The curved side wall of an oven blower's casing gathers 0.25 m³/s of nitrogen at up to 350 °C from a 250 mm wheel that turns anticlockwise, seen from the door, and leads it up into a hood; 120 are built a year. With the shaft's axis as datum, x to the right and z up, the wall starts at the hood's 1 mm cheek, whose foot is at x 76.5, z 120.5, passes round the wheel by the left, and ends as the hood's right side at x 224, under a top plate at z 360. In depth it joins a 1 mm flange whose front is 3 mm from the chamber's rear wall and an inlet plate 83 mm from it, and that plate covers x ±233 and reaches down to z -242.

The gas needs a passage that widens as more of it leaves the wheel. I make that from one strip of 1 mm stainless 304, 80 mm wide, cut by laser and rolled. Flange and inlet plate are welded along its two edges and hold its shape, so thin sheet will do.

A true spiral would change radius all the way. Three arcs of 152, 176 and 200 mm come close and need only three settings of the rolls. Their centres are shifted so that each arc runs smoothly into the next, and the last into the straight side of the hood.

The gap to the wheel grows from 15 mm above it to 27 mm at the left, 61 mm below and 99 mm at the right. The outlet beside the cheek is then 146 mm wide, and the gas leaves at 0.25 / (0.146 x 0.083) = 21 m/s.

The part in CadQuery (millimetres):

```python
"""Scroll. The origin is where the shaft's axis meets the chamber's rear wall; x is to the right, y is up (z in the text above), and z runs toward the door."""

import math

import cadquery as cq

SKIN = 1
WALL_Y = 990
TAPE_T = 2
INLET_Y = 906
SCROLL = (((0, -12), 152, 60, 120), ((24, -12), 176, 180, 90), ((24, 12), 200, 270, 90))  # centre, radius, start, sweep
HOOD_HALF, HOOD_Z = 224, (250, 360)
SCROLL_DEPTH = WALL_Y - INLET_Y - SKIN
SCROLL_BACK = TAPE_T + SKIN


def arc_point(centre, radius, angle):
    a = math.radians(angle)
    return centre[0] + radius * math.cos(a), centre[1] + radius * math.sin(a)


centre, radius, start, turn = SCROLL[0]
scroll = cq.Workplane("XY", origin=(0, 0, SCROLL_BACK)).moveTo(*arc_point(centre, radius, start))
for centre, radius, start, turn in SCROLL:
    scroll = scroll.threePointArc(
        arc_point(centre, radius, start + turn / 2), arc_point(centre, radius, start + turn)
    )

# outlet
scroll = (
    scroll.lineTo(HOOD_HALF, HOOD_Z[1])
    .lineTo(HOOD_HALF + SKIN, HOOD_Z[1])
    .lineTo(*arc_point(centre, radius + SKIN, start + turn))
)

for centre, radius, start, turn in reversed(SCROLL):
    scroll = scroll.threePointArc(
        arc_point(centre, radius + SKIN, start + turn / 2), arc_point(centre, radius + SKIN, start)
    )

result = scroll.close().extrude(SCROLL_DEPTH - SCROLL_BACK)
```
